This piece ties the bottom of a box-shaped carriage together and takes its drive from the belt run under the beam. Heights are from the line of its end screws, in mm.

- It fits between two side plates 163 apart. At each end: M6 screws at ±22.5 along the travel, entering 11.5, and a 5 mm dowel midway.
- Belt: 30 wide, smooth back down at height 3.1, teeth up. Its back is 1.6 thick and must be squeezed by 0.2.
- A toothed clamp, 110 across, 65 along and 5.5 thick with 6 mm corners, presses from above. Its M4 screws stand at (±47.5, ±23) and enter 8.5.
- The beam's underside is at height 13, the machine bed at -18. A support bracket may stand 50 along from the centre.
- Pull from belt to carriage: 400 N, either way. The M4 screws should not carry it in shear.
- 200 a year.

The belt must lie flat and the clamp must not slide, so I give each its own recess, milled into one 6061 plate of 163 x 97 x 16.6 mm. The 97 mm length ends 48.5 mm from the centre, just inside the bracket.

The belt lies in a channel 30.6 mm wide, with 9.6 mm of metal below it. The clamp sits in a pocket with 0.1 mm of play all round, so the pocket's walls take the 400 N and the M4 screws only press down. The pocket's floor is 1.4 mm above the channel's. The clamp therefore stops metal on metal with the 1.6 mm belt back squeezed by 0.2 mm, however hard the screws are driven.

The top face is at height 10.1, which leaves 2.9 mm under the beam. The M4 threads go right through the 11 mm below the pocket. The end threads are 13 mm deep, with a dowel between them to set the height.

CAD program (build123d, mm):

```python
"""Cross plate. The lower belt run lies in its channel, teeth up; the pocket locates the lower clamp plate. z = 0 is the underside, 6.5 below the line of the end screws."""

from math import pi, radians, tan
from build123d import *

TAP_DRILL = {4: 3.3, 5: 4.2, 6: 5, 8: 6.8}
DRILL_POINT = 118
LEAD_IN = 0.4
DOWEL_D = 5
DOWEL_REAMED, DOWEL_DRILL, DOWEL_DRILLED = 6.5, 4.8, 7.5
BELT_PITCH = 5
BELT_W = 30
BELT_BACK = 1.6
TEETH = 40
LEAD = TEETH * BELT_PITCH
PITCH_R = LEAD / (2 * pi)
PULLEY_R = PITCH_R - 0.57
BELT_R = PULLEY_R + BELT_BACK
AXIS_Z = 54
TOP_Z = 101.5
PLATE_W = 163
INNER_TOOL_HOLES, OUTER_TOOL_HOLES = ([(sx * x, sy * y) for sx in (-1, 1) for sy in (-1, 1)] for x, y in ((25, 45), (47.5, 23)))  # the outer four take the clamp's M4 screws; the inner four are not used here
SIDE_H = 90
SIDE_TAPPED = 13
SIDE_DRILLED = 15
CROSS_L, CROSS_SCREW_Y, CROSS_SCREW_Z = 97, 22.5, 6.5
CROSS_Z = TOP_Z - SIDE_H
CHANNEL_W, CHANNEL_DEPTH = BELT_W + 0.6, 7
BELT_SQUEEZE = 0.2  # an eighth of the belt's back, with the clamp plate screwed down metal on metal
CROSS_T = AXIS_Z - BELT_R + CHANNEL_DEPTH - CROSS_Z
CLAMP_RIB = CHANNEL_DEPTH - BELT_BACK + BELT_SQUEEZE
LOWER_W = 110
LOWER_TEETH = 13
LOWER_R = 6
LOWER_PLAY = 0.1
LOWER_L, LOWER_SEAT = LOWER_TEETH * BELT_PITCH, CROSS_T - CLAMP_RIB
DOWN = (Align.CENTER, Align.CENTER, Align.MAX)
UP = (Align.CENTER, Align.CENTER, Align.MIN)
SIDES = (-1, 1)


def point_length(d):
    return d / 2 / tan(radians(DRILL_POINT / 2))


def hole(d, depth):
    Cylinder(d / 2, depth, align=DOWN, mode=Mode.SUBTRACT)


def drilled_hole(d, depth):
    hole(d, depth)
    with Locations((0, 0, -depth)):
        Cone(0, d / 2, point_length(d), align=DOWN, mode=Mode.SUBTRACT)


def mouth(d, size=LEAD_IN):
    Cone(d / 2, d / 2 + size, size, align=DOWN, mode=Mode.SUBTRACT)


def tapped_hole(m, tapped, drilled):
    drilled_hole(TAP_DRILL[m], drilled)
    hole(m, tapped)


def dowel_hole(reamed=DOWEL_REAMED):
    drilled_hole(DOWEL_DRILL, DOWEL_DRILLED)
    hole(DOWEL_D, reamed)
    mouth(DOWEL_D)


with BuildPart() as plate:
    Box(PLATE_W, CROSS_L, CROSS_T, align=UP)
    with BuildSketch(Plane.XY.offset(CROSS_T)):
        RectangleRounded(LOWER_W + 2 * LOWER_PLAY, LOWER_L + 2 * LOWER_PLAY, LOWER_R + LOWER_PLAY)
    extrude(amount=LOWER_SEAT - CROSS_T, mode=Mode.SUBTRACT)
    chamfer(plate.faces().sort_by(Axis.Z)[-1].inner_wires()[0].edges(), 2 * LEAD_IN)
    with Locations((0, 0, CROSS_T)):
        Box(CHANNEL_W, CROSS_L, CHANNEL_DEPTH, align=DOWN, mode=Mode.SUBTRACT)
    with Locations(*[(x, y, LOWER_SEAT) for x, y in OUTER_TOOL_HOLES]):
        hole(4, LOWER_SEAT)
    with Locations(*[Location((s * PLATE_W / 2, 0, CROSS_SCREW_Z), (0, 90 * s, 0)) for s in SIDES]):
        with GridLocations(0, 2 * CROSS_SCREW_Y, 1, 2):
            tapped_hole(6, SIDE_TAPPED, SIDE_DRILLED)
        dowel_hole(DOWEL_DRILLED)

result = plate.part
```
